A small air cylinder hangs in a slot, 51 mm wide, of a 20 mm aluminium plate, and the operator slides it along and fixes it again for each set-up. Its flange, 88 mm along the slot and 70 mm across, lies on top of the plate and has an M6 thread 34 mm either side of the axis, in line with the slot; its 48 mm barrel goes down through. This part grips the plate from below. The cylinder pushes down with up to 840 N and so tries to lift itself out. Sensors begin 75 mm to one side of the axis. The yearly number is 120.

A plate that matches the cylinder's flange does the job: 88 x 70 mm, with a 51 mm hole for the barrel and two 6.6 mm holes for the screws. It spans the slot and bears on 9.5 mm at each side. With the screws slack, cylinder and plate slide together.

It is 12 mm of 42CrMo4, bought quenched and tempered, cut by water jet, drilled for the screws and zinc-plated. Each screw carries 420 N in the middle of the 51 mm span: 420 x 51 / 4 = 5.4 N m. The metal beside the screw hole is 11.9 mm wide, which gives 19 MPa.

Tightening sets the thickness and the steel. An operator with a plain hexagon key will not set the screws lightly at every set-up, and an M6 screw's full torque pulls about 10 kN. That gives about 450 MPa, against a yield point of at least 650 MPa. A 6 mm aluminium plate would carry the cylinder, at 75 MPa, but bends for good at about 1.5 kN a screw. Mild steel of the same 6 mm would do no better.

Three things are asked of the neighbours' designers. The screws are to be M6 x 40, 5 mm longer than for a 6 mm plate, to fill the flange's 8 mm of thread. The lead of the cylinder's switch is to pass 12 mm to the side of the screw that it now runs under, whose head would touch it. The cylinder's own flange, 8 mm of stainless steel, bridges the same slot under the same pull, and this plate can't spare it: it is to be one that takes 10 kN at each thread there.

CAD program (CadQuery, mm):

```python
"""Foot clamp."""

import cadquery as cq

CLEAR = {4: 4.5, 5: 5.5, 6: 6.6, 8: 9, 10: 11, 12: 13.5, 16: 17.5}
BOTH = (-1, 1)  # front and rear, or left and right
FOOT_BARREL = 48
FOOT_FLANGE, FOOT_SCREWS_X, FOOT_CLAMP_T = (88, 70, 8), 34, 12  # the clamp, in quenched and tempered 42CrMo4, stands the screws' full torque


def slab(length, width, t, r=5):
    """A plate that stands on z = 0."""
    return (
        cq.Workplane("XY")
        .box(length, width, t, centered=(True, True, False))
        .edges("|Z")
        .fillet(r)
    )


FOOT_SCREW_PLACES = [(s * FOOT_SCREWS_X, 0) for s in BOTH]


def make_foot_clamp():
    """Two screws draw it and the foot cylinder's flange against the head plate"""
    return (
        slab(*FOOT_FLANGE[:2], FOOT_CLAMP_T)
        .faces(">Z")
        .workplane(origin=(0, 0, FOOT_CLAMP_T))
        .hole(FOOT_BARREL + 3)
        .pushPoints(FOOT_SCREW_PLACES)
        .hole(CLEAR[6])
    )


result = make_foot_clamp()
```
